- Hand lever that pulls a folding drone arm's joint shut and keeps it shut; used outdoors, with gloves.
- Datum: its pivot axis; x outboard along the arm, y away from it (mm).
- Pivot: two 8 mm stub pins from ears 18.4 apart, ending 3.5 from the middle.
- Draw bolt: M6, screwed through a 12 mm trunnion that this part carries. Its far end is held at (−36.5, 0). Pull when shut: 3.2 kN. About 100 N by hand is the most.
- Bushes in stock: 1 mm wall, 5 long, 140 MPa.
- Arm: surface at y −11; the joint's side at y −10. Opening: 80°.
- Safety latch: 8 thick, on a 3 mm pin at (48, 2), hooking a screw at x 51; its spring is 5 across.
- Number: 800 a year.

The pull must hold the lever down, not lift it. The trunnion therefore sits 15 mm from the pivot and 3° past the line to the bolt's far end, so the pull passes 0.6 mm on the closing side. To get there the bolt has to cross the pivot, which the two stub pins allow: a 7 mm slot splits the lever between them.

I mill it from 7075, 18 mm thick, to fit between the ears. Bushes press into both cheeks; at the pivot they carry 3,200/(2 × 8 × 5) = 40 MPa. Their holes are reamed to 10 H7 and 14 H7: such bushes are made oversize for an H7 hole, and one 0.03 mm smaller, like the one that grips the latch pin, would close their bore on the pins. The pivot's bushes then measure 7.990 to 8.055 inside, where stock dowels, at 8.006 to 8.015, can still bind. I therefore ask the joint's designer to have the stub pins ground to 8 f7 over the 9.2 − 3.5 = 5.7 mm between tip and ear, and left full size where the ears grip them. The handle reaches 86 mm past the pivot, and I estimate 80 N at its tip to close, still to be tested.

Shut, it rests on the arm. Open, a heel meets the joint's side at 80°. An 8.4 mm pocket takes the latch under a 2 mm roof, with a drilled seat for its spring.

The part in build123d (millimetres):

```python
"""Lever. It turns on two stub pins, so the bolt passes between them to 3 degrees past centre, where its pull holds the lever shut.
Pins and trunnion run in PTFE-lined bushes: by estimate, 80 N at the tip leave 3.2 kN in the bolt, and 60 N open it.
The origin here is on the arm's axis, in the plane where the joint parts; the pivot's axis stands at (9, 35)."""

import math
from build123d import *

EDGE_BREAK = 0.3
PRESS = 0.03  # the latch pin's hole is drawn so much under size, to grip it; the bushes' holes are reamed H7
HEAD_HALF = 25
SLEEVE_D = 48
LUG_R = 9
LOCK_Y, CRANK, OVER_CENTRE, LEVER_ANGLE = 35, 15, 3, 80
PIVOT = (LUG_R, LOCK_Y)
PIVOT_BUSH_D = 10
TRUNNION_BUSH_D = 14
BOLT_SLOT = 7
LEVER_T, LEVER_BOSS, LEVER_CHEEK, LEVER_HEEL = 18, 8, 2, (10, 2)  # heel: from the pivot, radius
LEVER_REST_X, LEVER_BROW_X, LEVER_TIP, LEVER_EDGE, LEVER_ROOF = 40, 62, (92, 33.5), 3, 2
FORK_END, POCKET_START, ROOF_END, POCKET_W, SLOT_CORNER = 35, 45.5, 65, 8.4, 3.2
LATCH_AT = (57, 37)
LATCH_PIN_D = 3
LATCH_BACK = 6.5
SPRING_L = 13.5
SPRING_ARM, SPRING_SEAT_D, SPRING_SEAT = 5.5, 5.5, 1
HANG = (Align.CENTER, Align.CENTER, Align.MAX)
ALONG_X = Rot(0, 90, 0)
FLIP = Rot(180, 0, 0)


def polar(radius, angle):
    return radius * math.cos(math.radians(angle)), radius * math.sin(math.radians(angle))


def bore(places, d, depth):
    """Flat-bottomed holes, from each place down its -z."""
    with Locations(*places):
        Cylinder(d / 2, depth, align=HANG, mode=Mode.SUBTRACT)


def lead_in(place, d, size=EDGE_BREAK):
    """Chamfers the mouth of a hole that runs down from place."""
    with Locations(place):
        Cone(d / 2 - size, d / 2 + size, 2 * size, align=HANG, mode=Mode.SUBTRACT)


def hull_sketch(circles):
    """The outline that a band makes round circles (x, y, radius), listed anticlockwise; radius 0 is a corner."""
    touches = []
    for (x0, y0, r0), (x1, y1, r1) in zip(circles, [*circles[1:], circles[0]]):
        out = math.degrees(math.atan2(y1 - y0, x1 - x0) - math.acos((r0 - r1) / math.hypot(x1 - x0, y1 - y0)))
        touches.append((Vector(x0, y0) + polar(r0, out), Vector(x1, y1) + polar(r1, out)))
    with BuildSketch() as sketch:
        with BuildLine():
            for (start, end), (onward, _) in zip(touches, [*touches[1:], touches[0]]):
                Line(start, end)
                if (onward - end).length > 1e-6:
                    TangentArc(end, onward, tangent=end - start)
        make_face()
    return sketch.sketch


TRUNNION = tuple(a + b for a, b in zip(PIVOT, polar(CRANK, -OVER_CENTRE)))
LEVER_TOP = LOCK_Y + LEVER_BOSS
ROOF_Y = LEVER_TOP - LEVER_ROOF
SPRING_Y, SPRING_END = LATCH_AT[1] - SPRING_ARM, LATCH_AT[0] - LATCH_BACK + SPRING_SEAT


def lever_plan():
    """Shut, it rests on the arm; open, its heel meets the joint's side."""
    reach, r = LEVER_HEEL
    heel = Vector(*PIVOT) + polar(reach, 180 + math.degrees(math.asin((LOCK_Y - HEAD_HALF - r) / reach)) - LEVER_ANGLE)
    return hull_sketch([(heel.X, heel.Y, r), (*PIVOT, LEVER_BOSS), (*TRUNNION, TRUNNION_BUSH_D / 2 + LEVER_CHEEK), (LEVER_REST_X, SLEEVE_D / 2 + LEVER_EDGE, LEVER_EDGE), (*LEVER_TIP, LEVER_EDGE),
                        (LEVER_BROW_X, LEVER_TOP - LEVER_EDGE, LEVER_EDGE), (*PIVOT, LEVER_BOSS)])


LEVER_SLOTS = [(-LUG_R - SLOT_CORNER, FORK_END, BOLT_SLOT, LEVER_TOP), (POCKET_START, LEVER_TIP[0] + LUG_R, POCKET_W, ROOF_Y), (ROOF_END, LEVER_TIP[0] + LUG_R, POCKET_W, LEVER_TOP)]
LEVER_BORES = {"pivot": (PIVOT, PIVOT_BUSH_D), "trunnion": (TRUNNION, TRUNNION_BUSH_D), "latch pin": (LATCH_AT, LATCH_PIN_D - PRESS)}


def lever_slot(start, end, width):
    with BuildSketch(Plane.XZ) as slot:
        RectangleRounded(end - start, width, SLOT_CORNER, align=(Align.MIN, Align.CENTER))
    return Pos(start, 0, 0) * slot.sketch


with BuildPart() as part:
    extrude(lever_plan(), amount=LEVER_T / 2, both=True)
    for *slot, top in LEVER_SLOTS:
        extrude(lever_slot(*slot), amount=top, dir=(0, 1, 0), mode=Mode.SUBTRACT)
    for at, d in LEVER_BORES.values():
        bore([(*at, LEVER_T / 2)], d, LEVER_T)
        lead_in((*at, LEVER_T / 2), d)
        lead_in(Pos(*at, -LEVER_T / 2) * FLIP, d)
    bore([Pos(SPRING_END, SPRING_Y) * ALONG_X], SPRING_SEAT_D, SPRING_L)

result = part.part
```
